This is the left side plate of a robot arm's forearm, a welded box 120 mm wide inside.

Datum: elbow axis; x toward the wrist, y up.

- Turned bosses are welded in for the elbow at (0, 0), the wrist at (610, 0) and the wrist linkage's pivot at (525, -15). Their spigots measure 52, 47 and 52 mm.
- The box's top plate lies at y = 33 to 37, its bottom plate's underside from (215, -102) to (470, -80).
- A 25 mm pin at (117, -67), inside the box, is held by a circlip 33 mm across. It must be reached from this side.
- Hose clips are held by M5 screws at (185, -66) and (455, -41).
- The wrist's side plate swings past 10 mm outside the box's inner width.

Worst load on this plate, at full oil pressure: 27 kN up and 18 kN back at the wrist, 32 kN down at the linkage pivot. Yearly need: 12.

The hard place is between pivot and wrist, where opposite forces act 85 mm apart. With the push back, they bend the plate with 27 kN × 85 mm + 18 kN × 15 mm = 2.57 kNm. At the pivot it is 104 mm deep. With the boss welded into its hole, 5 mm thickness gives 5 × 104² / 6 = 9,000 mm³ and about 285 MPa. The 18 kN along the plate add 35 MPa. S355 holds that, and the top plate helps.

Five millimetres also leaves 5 mm to the wrist's side plate.

The outline is drawn taut round the joints: 37 mm radius at elbow and wrist, level with the top plate, and down to y = -110 to enclose the cylinder's pin. It then follows the bottom plate.

The boss holes have 0.2 mm play for welding. A 38 mm hole lets the circlip and its pliers through. The clip holes are tapped directly. Everything is flat, so it is laser-cut.

CAD program (CadQuery, mm):

```python
"""Forearm left cheek."""

import math
import cadquery as cq

FIT_UP = 0.2  # play of what is welded in


def polar(radius, angle, about=(0, 0)):
    return about[0] + radius * math.cos(math.radians(angle)), about[1] + radius * math.sin(math.radians(angle))


FOREARM_L = 610
ELBOW_PIN = 30
WRIST_PIN = 25
ROCKER_PIN = 30
SPIGOT_WALL = 11
ELBOW_EYE = (117, -67)
ROCKER_AT = (525, -15)
FORE_HALF = 65
FORE_T = 5
FORE_TOP = 37
FORE_HEEL = (85, -98)
FORE_BELLY = [(130, -110), (490, -78)]
CLIP_REACH = 21
CLIPS = {
    "forearm hoses": (185, -45),
    "tip hoses": (455, -20)}
CLIP_SCREW = 5


def tangent(a, b):
    """The angle at which a taut line from a to b, counterclockwise round circles (x, y, radius), leaves them."""
    return math.degrees(math.atan2(b[1] - a[1], b[0] - a[0]) - math.acos((a[2] - b[2]) / math.dist(a[:2], b[:2])))


def boss_hole(pin):
    return pin + 2 * SPIGOT_WALL + FIT_UP


elbow, wrist = (0, 0), (FOREARM_L, 0)
rear = tangent((*elbow, FORE_TOP), (*FORE_HEEL, 0))
front = tangent((*FORE_BELLY[1], 0), (*wrist, FORE_TOP))

result = (
    cq.Workplane("XY", origin=(0, 0, -FORE_HALF))
    .moveTo(*polar(FORE_TOP, rear, elbow))
    .lineTo(*FORE_HEEL)
    .lineTo(*FORE_BELLY[0])
    .lineTo(*FORE_BELLY[1])
    .lineTo(*polar(FORE_TOP, front, wrist))
    .threePointArc(polar(FORE_TOP, (front + 90) / 2, wrist), (FOREARM_L, FORE_TOP))
    .lineTo(0, FORE_TOP)
    .threePointArc(polar(FORE_TOP, (90 + rear + 360) / 2, elbow), polar(FORE_TOP, rear, elbow))
    .close()
    .extrude(FORE_T)
    .pushPoints([elbow]).circle(boss_hole(ELBOW_PIN) / 2).cutBlind(FORE_T)
    .pushPoints([wrist]).circle(boss_hole(WRIST_PIN) / 2).cutBlind(FORE_T)
    .pushPoints([ROCKER_AT]).circle(boss_hole(ROCKER_PIN) / 2).cutBlind(FORE_T)
    .pushPoints([ELBOW_EYE]).circle(38 / 2).cutBlind(FORE_T)
    .pushPoints([(x, y - CLIP_REACH) for x, y in CLIPS.values()]).circle(CLIP_SCREW / 2).cutBlind(FORE_T)
)
```
